The tail of a robotic mower rolls on this wheel. It follows every turn, often pivoting on the spot on a lawn that should show no marks.

Rolling radius is 38 mm. The wheel turns on two sealed 608 bearings, 22 mm outside and 7 mm wide, whose outer faces are 24 mm apart, even about the wheel's middle. A spacer 12 mm across and 10 mm long stands between their inner rings. The stem that holds the axle passes 44 mm above the axle's centre and 28 mm to one side of the middle.

The load is normally about 10 N and at worst 180 N, when someone leans on the mower's stop button. Mud, wet grass and a garden hose are daily life. We build 40,000 a year.

Polypropylene takes water and knocks, and mud does not stick to it readily. At 180 N each bearing carries only 90 N, so the wheel needs stiffness more than strength.

It is 26 mm wide to spread the load on soft ground. The tread is crowned by 2 mm: the wheel pivots on its middle instead of scrubbing with its edges, and the mould can part along the crown.

A 3 mm web joins rim and hub, with six thin ribs on each side. That carries side loads without thick sections, which would sink and pull the wheel out of round.

The bearings press in from both sides against shoulders 10 mm apart, the same as the spacer's length. Moulding alone would not hold such seats, so they are cored small and bored to 21.92 mm, a 0.08 mm press. The bore between them clears the spacer.

CAD program (build123d, mm):

```python
"""Caster wheel, lying flat: its axle is the z axis, and z = 0 is its middle."""

import math
from build123d import *

DRAFT = 0.75
RIB_T = 1.8
CASTER_R = 38
CASTER_W = 26
BEARING, BEARING_SPAN, PRESS = (8, 22, 7), 24, 0.08  # 608; the seats are bored so much smaller than the bearings


def tan(degrees):
    return math.tan(math.radians(degrees))


def polar(r, degrees):
    return r * math.cos(math.radians(degrees)), r * math.sin(math.radians(degrees))


def rib(a, b, root, tip, thickness=RIB_T, draft=DRAFT):
    """A drafted rib from a to b; thickness is that of its tip."""
    way, grow = Vector(b) - Vector(a), 2 * abs(tip - root) * tan(draft)
    planes = [Plane((Vector(a) + Vector(b)) / 2 + Vector(0, 0, z), x_dir=way, z_dir=(0, 0, 1)) for z in (root, tip)]
    return Solid.make_loft([Wire.make_rect(way.length + g, thickness + g, p) for g, p in zip((grow, 0), planes)], ruled=True)


half, seat, hub = CASTER_W / 2, (BEARING[1] - PRESS) / 2, BEARING[1] / 2 + 2.6
shoulder = BEARING_SPAN / 2 - BEARING[2]
with BuildPart() as wheel:
    with BuildSketch(Plane.XZ):
        with BuildLine():
            ThreePointArc((CASTER_R - 2, -half), (CASTER_R, 0), (CASTER_R - 2, half))
            for s in (-1, 1):
                Polyline((CASTER_R - 2, s * half), (CASTER_R - 4, s * half), (CASTER_R - 4.2, s * 1.5), (hub + 0.2, s * 1.5), (hub, s * (half - 1)), (seat + 0.5, s * (half - 1)), (seat, s * (half - 1.5)),
                         (seat, s * shoulder), (seat - 1, s * shoulder), (seat - 1.2, 0))
        make_face()
    revolve(axis=Axis.Z)
    add([rib(polar(hub - 1, a), polar(CASTER_R - 3.5, a), 0, s * (half - 3), 1.6) for a in range(0, 360, 60) for s in (-1, 1)])

result = wheel.part
```
